This is the sliding body of an optical laser pickup, 1,000,000 a year, in air up to 60 °C. With x and y from the lens axis and z from 11.8 mm below the shaft's centre, it rides a 3.00 mm shaft (x −24.6) and a 3 mm guide (x 22, z 10.1), both along y, clears a motor of radius 13 at y 21.2, takes 2 mm rack screws at x −20.2, y 2.1 and 13.8, and carries a 26 × 20 mm lens drive that is tilted before bonding. It seats a 5.6 mm collimator over a 5.5 × 6 × 1 mirror (z 5.8), and, along a beam 30° from x toward −y, a 6 × 6 × 1.5 splitter at 11.5 mm, a 3 × 1 lens flange at 15.6 and a detector at 17.5, plus a 6.8 mm square laser block at x 10, a cover screwed on at z 1.8, and a board at y −13.3 pushed with 15 N.

The body has to slide without rocking and hold optics in line when warm, so it is moulded in PPS with 40% glass, which is stiff and light. Slides form the bores, the fork and the board's screw holes.

Two bosses 19.8 mm apart are reamed in line to 3.02 mm, which allows 0.05° of tilt each way. With the bores' play, the fork's 3.05 mm gap allows 0.04° about the shaft. Its jaws are crowned to 8 mm radius, so a slightly skewed guide doesn't jam.

A shallow pocket takes the lens drive with room to tilt. The back edge is cut to 13.5 mm radius, 0.5 mm clear of the motor. Under the slab, a trunk holds the optical seats except the collimator's, open downward for mould and glue. The mirror rests on three small pads. The laser's room leaves 0.6 mm round its block for aiming.

Skirts 1.2 mm thick stiffen the slab. The front edge backs the board against the 15 N. The rack's screw holes are 1.6 mm, for screws that form their own thread.

CAD program (CadQuery, mm):

```python
"""Sled."""

import cadquery as cq
from math import copysign, cos, radians, sin, tan

DRAFT = 0.5
GLUE = 0.05
PLAY = 0.3  # round what is stamped, welded, or set before it is bonded
SET_GAP = 0.6  # round the laser's holder, which is shifted and turned before it is bonded
BEYOND = 30
SIDES = (1, -1)
SLAB_Z, FLOOR_Z, RAIL_Z, LEDGE_Z, DECK_Z, KERB_Z = 9.8, 11, 12.4, 13, 13.2, 14.2
FRONT_Y, BACK_Y, RAIL_END_Y = -13.3, 11.7, 18.1
FORK_ROOT_X, TIP_X, TIP_Y = 20.2, 23.7, 1.85
SLED_OUTLINE = [(-26, -3.9), (-18.9, -3.9, 2), (-18.9, -8.3, 1), (-16.5, -10.2, 0.6), (-16.5, FRONT_Y), (12, FRONT_Y),
                (17.5, -9.4, 1.5), (17.5, -3.7, 1.5), (FORK_ROOT_X, -TIP_Y, 1), (TIP_X, -TIP_Y, 0.4), (TIP_X, TIP_Y, 0.4),
                (FORK_ROOT_X, TIP_Y, 0.6), (13.7, 11.1, 1), (0, 11.1), (0, BACK_Y), (-18.5, BACK_Y, 3), (-18.5, RAIL_END_Y, 1),
                (-20.3, RAIL_END_Y), (-20.3, 19.5, 1.2), (-26, 19.5)]
POCKET = [(-17.4, -9.1, 3), (9.5, -9.1, 0.5), (12.1, -7.6, 0.3), (12.1, -6.5), (14.2, -5, 0.3), (14.5, -3, 0.3),
          (12, 0.3, 0.5), (12, 6.8, 0.3), (10.3, 8.7, 0.5), (-17.4, 8.7, 3)]
WINDOW = [(11, -6.7), (13.9, -5), (14.2, -3.1), (12.6, -1), (11, -1)]
DECK_RECESS = [(13.5, -10.2, 0.5), (16.1, -8.7, 0.5), (16.1, -5.6, 0.5), (13.5, -7.2, 0.5)]
RAIL_STEP_X, DECK_STEP_X, KERB_X, KERB_WALL = (-15.2, -14.6), 12.2, (-13.4, -11, 6.5, 7.9), 1.3
SPINDLE_Y, SPINDLE_R, TURNTABLE_R = 21.2, 13.5, 14.4
SPINDLE_GAP = [(-7.7, FLOOR_Z), (5.7, FLOOR_Z), (6, 11.8), (6.6, 11.8), (7.3, DECK_Z), (-7.8, DECK_Z)]
SHAFT_X, SHAFT_Z, SHAFT_BORE, LEAD_IN = -24.6, 11.8, 3.02, 0.2  # reamed for the drive's greased 3 mm guide shaft
ROD_X, ROD_Z, FORK_GAP = 22, 10.1, 3.05  # the fork straddles the drive's second 3 mm guide
JAW, JAW_CROWN = 1.6, 8
BOSS_D, BOSS_L, BOSS_Y, BOSS_CHAMFER = 5.6, 4, (-2.1, 17.7), 0.15
TROUGH_X, TROUGH_Z, TROUGH_R = (-26, -22), 10.1, 1.3
RACK_X, RACK_SCREWS_Y, RACK_BOSS = -20.2, (13.8, 2.1), ((-22.2, -18.5), 8)  # for 2 mm screws
RACK_HOLES = [(16.6, 1.3), (5.9, 1.8), *[(y, 1.6) for y in RACK_SCREWS_Y]]  # y, d
RACK_RECESSES = [(9.9, 4.4, 0.9), (-2.2, 2.2, 0.8)]  # y, length, corner radius
PAD_Z = DECK_Z + 0.3
DECK_HOLES = [((16.6, 4.5, PAD_Z), 1.7), ((14.5, 0, DECK_Z), 1.4)]
DECK_PINS, DECK_PIN_D, DECK_PIN_Z = [(18.2, 2.3), (17.4, -0.8)], 1, 14
DECK_PAD = [(16.8, 6.6), (14.1, 4.8, 1.6), (15.9, 2.9, 1), (17, 2.5, 0.6), (17.9, 1, 0.8), (19.7, 2.4)]
FLOOR_HOLE, FLOOR_PIP = ((-14.8, -0.5), 1.9), ((3.5, -5.6), 1.7)
FLOOR_RECESSES, FLOOR_RECESS_D = [(-13.8, -5.7), (-2.9, 3)], 3.3
BACK_DECK, CORNER_SLOPE = ((8, 13), (-6, 10.9)), [(-21.5, RAIL_Z), (-20, FLOOR_Z), (-20, RAIL_Z)]
HUMP_X, HUMP_Y, HUMP_R = 3.2, -10.8, 1.5
SKIRTS = [[(-15.7, -12.5), (-15.7, -9.8), (-18, -7.8), (-18, 10.9), (-11, 10.9)],
          [(9.6, 10.3), (13.2, 10.3), (19.3, 1.6), (19.3, -1.2)]]  # stiffening walls
SKIRT_WALL = 1.2
BEAM_Z, BEAM_ANGLE, BEAM_D, RISER_D = 5.8, -30, 4.2, 4.6
TRUNK_W, TRUNK_Z = 7, 1.8
SPLITTER_AT, SENSOR_AT, DETECTOR_AT = 11.5, 15.6, 17.5
MIRROR = (5.5, 6, 1)
SPLITTER = (6, 1.5, 6)
DETECTOR = (3.8, 4.6, 0.9)
MIRROR_BLOCK, GLUE_WELL_D = ((-3.9, 3.2), 4.2), 0.9
MIRROR_PADS, MIRROR_PAD = [(-2, 2.6), (2, 2.6), (0, -2.7)], (0.6, 0.1)  # up the slope and across it; diameter and height
COLLIMATOR_D = 5.6
SENSOR_D = 1.8
SENSOR_FLANGE, SENSOR_FLANGE_T = [(-1.5, -3.6), (1.5, -3.6), (1.5, 1.8), (-0.6, 1.8), (-1.5, 0.9)], 1
RETURN_SHIFT = -0.3  # the tilted splitter sets the returning beam aside
DETECTOR_ROOM = 0.5  # to each side, for centring it on the spot
LASER_Y, LASER_HOLDER = 1.8, (6.8, 3.7)  # the holder's back; its size and length
LASER_PASSAGE, GRATING_LUG = 2.8, (0.7, 2, 0.7)
LASER_BRANCH = (-5.7, 5.7), (-6.2, LASER_Y)
LASER_X = SPLITTER_AT * cos(radians(BEAM_ANGLE))
BEAM = cq.Location((0, 0, 0), (0, 0, 1), BEAM_ANGLE)
MIRROR_PLACE = cq.Location((0, 0, BEAM_Z), (0, 1, 0), 225)  # on the beam
SPLITTER_PLACE = BEAM * cq.Location((SPLITTER_AT, 0, 0), (0, 0, 1), 60) * cq.Location((1.4, -SPLITTER[1] / 2, 0))
PLATE_T, PLATE_SCREWS = 0.3, [(7.5, 7), (-11.5, -3)]
TAB_X, TAB_Y = (-7.7, -4.5), -11.3
SIDE_BOARD = (33.8, 15.8, 1)
SCREWS_AT = [(-1.5, 2.3), (-11.2, 2.3)]
SCREW_L = 6
PILOT_D = 1.35
SCREW_BOSS = 3.8
BOARD_PILOT_L, PLATE_PILOT_L = SCREW_L - SIDE_BOARD[2] + 0.6, SCREW_L - PLATE_T + 0.6


def both(half):
    return -half, half


def outline(corners, inset=0):
    """A polygon whose corners may carry a radius. The inset moves its sides inward (corners run anticlockwise)."""
    points = [cq.Vector(*c[:2]) for c in corners]
    bends = []
    for before, at, after, (_, _, *radius) in zip(points[-1:] + points[:-1], points, points[1:] + points[:1], corners):
        come, go = (at - before).normalized(), (after - at).normalized()
        left = cq.Vector(-come.y, come.x)
        bend = come.cross(go).z / (1 + come.dot(go))  # tangent of half the turn
        corner = at + (left - come * bend) * inset
        if radius:
            r = radius[0] - copysign(inset, bend) if inset >= 0 else radius[0] + copysign(-inset, bend)
            start, end = corner - come * (r * abs(bend)), corner + go * (r * abs(bend))
            centre = start + left * copysign(r, bend)
            bends.append((start, centre + (corner - centre).normalized() * r, end))
        else:
            bends.append((corner,))
    edges = []
    for bend, following in zip(bends, bends[1:] + bends[:1]):
        if len(bend) == 3:
            edges.append(cq.Edge.makeThreePointArc(*bend))
        edges.append(cq.Edge.makeLine(bend[-1], following[0]))
    return cq.Wire.assembleEdges(edges)


def oblong(x, y, *radius):
    return [(x[0], y[0], *radius), (x[1], y[0], *radius), (x[1], y[1], *radius), (x[0], y[1], *radius)]


def prism(plan, z0, z1, draft=0):
    """Extrudes a plan from z0 to z1, narrowing by the draft."""
    base = outline(plan).moved(cq.Location((0, 0, z0)))
    if not draft:
        return cq.Solid.extrudeLinear(base, [], cq.Vector(0, 0, z1 - z0))
    end = outline(plan, abs(z1 - z0) * tan(radians(draft))).moved(cq.Location((0, 0, z1)))
    return cq.Solid.makeLoft([base, end], True)


def across(section, y):
    """Extrudes an x-z section from y[0] to y[1]."""
    return prism(section, 0, y[1] - y[0]).moved(cq.Location((0, y[1], 0), (1, 0, 0), 90))


def peg(at, d, z0, z1):
    return cq.Workplane("XY", origin=(*at, z0)).circle(d / 2).extrude(z1 - z0)


def skirt(path):
    """A drafted wall with round ends and bends."""
    line = cq.Wire.makePolygon([cq.Vector(*at) for at in path]).fillet(SKIRT_WALL)
    root = SKIRT_WALL / 2
    foot = root - (SLAB_Z - TRUNK_Z) * tan(radians(DRAFT))
    return cq.Solid.makeLoft([line.offset2D(half)[0].moved(cq.Location((0, 0, z)))
                              for half, z in ((root, SLAB_Z), (foot, TRUNK_Z))], True)


def arch(place, d, length):
    """A light passage that is open to the underside."""
    foot = d / 2 + BEAM_Z * tan(radians(2 * DRAFT))
    passage = (cq.Workplane("XY").moveTo(-d / 2, 0).threePointArc((0, d / 2), (d / 2, 0))
               .lineTo(foot, -BEAM_Z).lineTo(-foot, -BEAM_Z).close().extrude(length))
    return passage.val().moved(place)


def station(distance, shift=0):
    """A place on the beam, looking toward the mirror."""
    return BEAM * cq.Location(cq.Plane(origin=(distance, shift, BEAM_Z), xDir=(0, -1, 0), normal=(-1, 0, 0)))


def boss_envelope(y, top):
    """The drafted block that bounds the ends of a shaft boss."""
    plan = oblong((SHAFT_X - BOSS_D, SHAFT_X + BOSS_D), (y - BOSS_L / 2, y + BOSS_L / 2))
    return prism(plan, SHAFT_Z - 0.6 * BOSS_D, top, DRAFT)


def fork_slot():
    """Crowned jaws, so that the guide may be tilted without jamming."""
    slot = cq.Workplane(obj=prism(oblong((FORK_ROOT_X, FORK_ROOT_X + BEYOND / 2), both(TIP_Y + 1)),
                                  ROD_Z - FORK_GAP / 2 - 0.6, ROD_Z + FORK_GAP / 2 + 0.6))
    for side in SIDES:
        place = cq.Location((ROD_X, 0, ROD_Z + side * (FORK_GAP / 2 + JAW_CROWN)), (0, 1, 0), 90 - side * DRAFT)
        slot = slot.cut(cq.Solid.makeCylinder(JAW_CROWN, BEYOND, cq.Vector(0, 0, -BEYOND / 2)).moved(place))
    return slot


def mirror_pocket():
    """Holds the mirror by its four edges. Its face lies dry on three pads, and it is glued from two wells."""
    reach, back, floor = (size * cos(radians(45)) for size in (MIRROR[0] / 2 + GLUE, MIRROR[2], MIRROR_PAD[1]))
    half = MIRROR[1] / 2 + GLUE
    section = [(reach + floor, 0), (reach + floor, BEAM_Z - reach + floor), (floor - reach, BEAM_Z + reach + floor),
               (-reach - back, BEAM_Z + reach - back), (-reach - back - 0.1, 0)]
    pocket = cq.Workplane(obj=across(section, both(half)))
    for side in SIDES:
        pocket = pocket.union(peg((-back / 2, side * half), GLUE_WELL_D, 0, BEAM_Z - back / 2))
    for at in MIRROR_PADS:
        pad = cq.Solid.makeCone(MIRROR_PAD[0] / 2, MIRROR_PAD[0] / 2 + MIRROR_PAD[1], MIRROR_PAD[1])
        pocket = pocket.cut(pad.moved(MIRROR_PLACE * cq.Location((*at, 0), (1, 0, 0), 180)))
    return pocket.val().moved(BEAM)


def sensor_slot():
    """Takes the sensor lens's flange one way only, and sets its place, height and angle."""
    foot, roof = SENSOR_FLANGE[1][0] + BEAM_Z * tan(radians(DRAFT)) + GLUE, SENSOR_FLANGE[2:]
    section = [(-foot, -BEAM_Z), (foot, -BEAM_Z), *[(x + GLUE * (1 if x > 0 else -1), y) for x, y in roof]]
    return prism(section, 0, SENSOR_FLANGE_T + 2 * GLUE).moved(station(SENSOR_AT + GLUE, RETURN_SHIFT))


sled = cq.Workplane(obj=prism(SLED_OUTLINE, SLAB_Z, DECK_Z, DRAFT))
sled = sled.cut(cq.Solid.makeCone(SPINDLE_R, SPINDLE_R + (DECK_Z - SLAB_Z) * tan(radians(DRAFT)), DECK_Z - SLAB_Z,
                                  cq.Vector(0, SPINDLE_Y, SLAB_Z)))
# Trough for the shaft, rack rail and ledge
sled = sled.cut(across([(-BEYOND, TROUGH_Z), (TROUGH_X[1], TROUGH_Z, TROUGH_R), (TROUGH_X[1], RAIL_Z), (RAIL_STEP_X[0], RAIL_Z),
                        (RAIL_STEP_X[1], LEDGE_Z), (DECK_STEP_X, LEDGE_Z), (DECK_STEP_X, KERB_Z), (-BEYOND, KERB_Z)], both(BEYOND)))
sled = sled.union(prism(oblong(*BACK_DECK), LEDGE_Z, DECK_Z))
sled = sled.cut(across(CORNER_SLOPE, (RAIL_END_Y, BEYOND)))
sled = sled.union(prism(oblong((TROUGH_X[0], TROUGH_X[1] + 0.6), BOSS_Y), SLAB_Z, TROUGH_Z - 1, DRAFT))
for y in BOSS_Y:
    barrel = cq.Workplane("XZ", origin=(SHAFT_X, y + BOSS_L, SHAFT_Z)).circle(BOSS_D / 2).extrude(2 * BOSS_L)
    boss = barrel.intersect(cq.Workplane(obj=boss_envelope(y, SHAFT_Z + BOSS_D)))
    sled = sled.union(boss.edges("not %LINE").chamfer(BOSS_CHAMFER))
# Kerb behind the side board
sled = sled.union(across(list(zip(KERB_X, (LEDGE_Z, KERB_Z, KERB_Z, LEDGE_Z))), (FRONT_Y + 0.1, FRONT_Y + KERB_WALL)))
sled = sled.union(cq.Workplane("XZ", origin=(HUMP_X, HUMP_Y + KERB_WALL / 2, RAIL_Z)).circle(HUMP_R).extrude(KERB_WALL))
# Actuator pocket, with room for the spindle and the yoke's tab
sled = sled.cut(prism(POCKET, DECK_Z, FLOOR_Z, 2 * DRAFT))
sled = sled.cut(prism(oblong((TAB_X[0] - 0.4, TAB_X[1] + 0.4), (TAB_Y - 0.3, 0), 0.3), DECK_Z, FLOOR_Z, 2 * DRAFT))
sled = sled.cut(peg((0, SPINDLE_Y), 2 * TURNTABLE_R, LEDGE_Z - 0.3, DECK_Z))
sled = sled.cut(across(SPINDLE_GAP, (0, BACK_Y)))
sled = sled.cut(prism(WINDOW, FLOOR_Z, SLAB_Z, 2 * DRAFT))
sled = sled.cut(peg(*FLOOR_HOLE, SLAB_Z, FLOOR_Z))
for at in FLOOR_RECESSES:
    sled = sled.cut(peg(at, FLOOR_RECESS_D, FLOOR_Z - 0.3, FLOOR_Z))
sled = sled.union(peg(*FLOOR_PIP, FLOOR_Z, FLOOR_Z + 0.1))
# Rack holes, and the pad, holes and pins of the guide end
sled = sled.union(prism(DECK_PAD, DECK_Z, PAD_Z))
for y in RACK_SCREWS_Y:
    sled = sled.union(prism(oblong(RACK_BOSS[0], (y - 2, y + 2), 1), SLAB_Z, RACK_BOSS[1], DRAFT))
for y, d in RACK_HOLES:
    sled = sled.copyWorkplane(cq.Workplane("XY", origin=(RACK_X, y, RAIL_Z))).cskHole(d, d + 0.4, 90)
for y, length, radius in RACK_RECESSES:
    recess = prism(oblong(both(1), both(length / 2), radius), RAIL_Z, FLOOR_Z, 2 * DRAFT)
    sled = sled.cut(recess.moved(cq.Location((RACK_X, y, 0))))
sled = sled.cut(prism(DECK_RECESS, DECK_Z, FLOOR_Z, 2 * DRAFT))
for at, d in DECK_HOLES:
    sled = sled.copyWorkplane(cq.Workplane("XY", origin=at)).cskHole(d, d + 0.3, 90, at[2] - FLOOR_Z)
for at in DECK_PINS:
    sled = sled.union(peg(at, DECK_PIN_D, DECK_Z, DECK_PIN_Z).faces(">Z").edges().fillet(DECK_PIN_D / 4))
# Underside: lower jaw, skirts, screw bosses and the trunk that seats the optics
sled = sled.union(prism(oblong((FORK_ROOT_X - JAW, TIP_X), both(TIP_Y), 0.4), SLAB_Z, ROD_Z - FORK_GAP / 2 - JAW, DRAFT))
for path in SKIRTS:
    sled = sled.union(skirt(path))
sled = sled.cut(fork_slot())
for x, _ in SCREWS_AT:
    boss = prism(oblong(both(SCREW_BOSS / 2), (0, SCREW_L - 0.6), 0.4), SLAB_Z, TRUNK_Z, DRAFT)
    sled = sled.union(boss.moved(cq.Location((x, FRONT_Y, 0))))
for at in PLATE_SCREWS:
    sled = sled.union(cq.Solid.makeCone(SCREW_BOSS / 2 - 0.1, SCREW_BOSS / 2, SLAB_Z - TRUNK_Z, cq.Vector(*at, TRUNK_Z)))
for place, block in ((BEAM, oblong((0, DETECTOR_AT - PLAY), both(TRUNK_W / 2))),
                     (BEAM, oblong(MIRROR_BLOCK[0], both(MIRROR_BLOCK[1]))),
                     (cq.Location((LASER_X, 0, 0)), oblong(*LASER_BRANCH))):
    sled = sled.union(prism(block, SLAB_Z, TRUNK_Z, DRAFT).moved(place))
# Rooms for laser, splitter and detector, the seats of mirror and lenses, and the passages between them
cheek, nose = LASER_HOLDER[0] / 2 + SET_GAP, LASER_Y - LASER_HOLDER[1] - GRATING_LUG[2] - PLAY
rooms = [(cq.Location((LASER_X, 0, 0)), [(cheek, LASER_Y + 1), (-cheek, LASER_Y + 1), (-cheek, nose + 0.7), (0.7 - cheek, nose),
                                         (cheek - 0.7, nose), (cheek, nose + 0.7)]),
         (SPLITTER_PLACE, oblong((-SPLITTER[0] / 2 - PLAY, SPLITTER[0] / 2), (-SPLITTER[1] / 2, SPLITTER[1] / 2 + 3 * GLUE))),
         (BEAM * cq.Location((DETECTOR_AT, RETURN_SHIFT, 0)),
          oblong(both(DETECTOR[2] + PLAY), both(DETECTOR[0] / 2 + DETECTOR_ROOM)))]
for place, room in rooms:
    sled = sled.cut(prism(room, SLAB_Z, 0, -DRAFT).moved(place))
sled = sled.cut(mirror_pocket()).cut(sensor_slot())
sled = sled.cut(peg((0, 0), RISER_D, 0, SLAB_Z))
sled = sled.cut(peg((0, 0), COLLIMATOR_D + 3 * GLUE, SLAB_Z, FLOOR_Z))
sled = sled.cut(arch(station(SPLITTER_AT + 0.3), BEAM_D, SPLITTER_AT + 0.3))
sled = sled.cut(arch(station(DETECTOR_AT, RETURN_SHIFT), SENSOR_D + 4 * GLUE, DETECTOR_AT - SPLITTER_AT - 0.5))
sled = sled.cut(arch(cq.Location((LASER_X, nose + 0.3, BEAM_Z), (1, 0, 0), 90), LASER_PASSAGE,
                     nose + 0.3 - SPLITTER_AT * sin(radians(BEAM_ANGLE))))
# Pilot holes and the shaft's bores, each with a lead-in
sled = (sled.copyWorkplane(cq.Workplane("XZ", origin=(0, FRONT_Y, TRUNK_Z))).pushPoints(SCREWS_AT)
        .cskHole(PILOT_D, PILOT_D + 2 * LEAD_IN, 90, BOARD_PILOT_L))
for at in PLATE_SCREWS:
    sled = (sled.copyWorkplane(cq.Workplane("YX", origin=(*at, TRUNK_Z)))
            .cskHole(PILOT_D, PILOT_D + 2 * LEAD_IN, 90, PLATE_PILOT_L))
for y, side, plane in zip(BOSS_Y, SIDES, ("XZ", "ZX")):
    sled = (sled.copyWorkplane(cq.Workplane(plane, origin=(SHAFT_X, y - side * BOSS_L / 2, SHAFT_Z)))
            .cskHole(SHAFT_BORE, SHAFT_BORE + 2 * LEAD_IN, 90, BEYOND))

result = sled
```
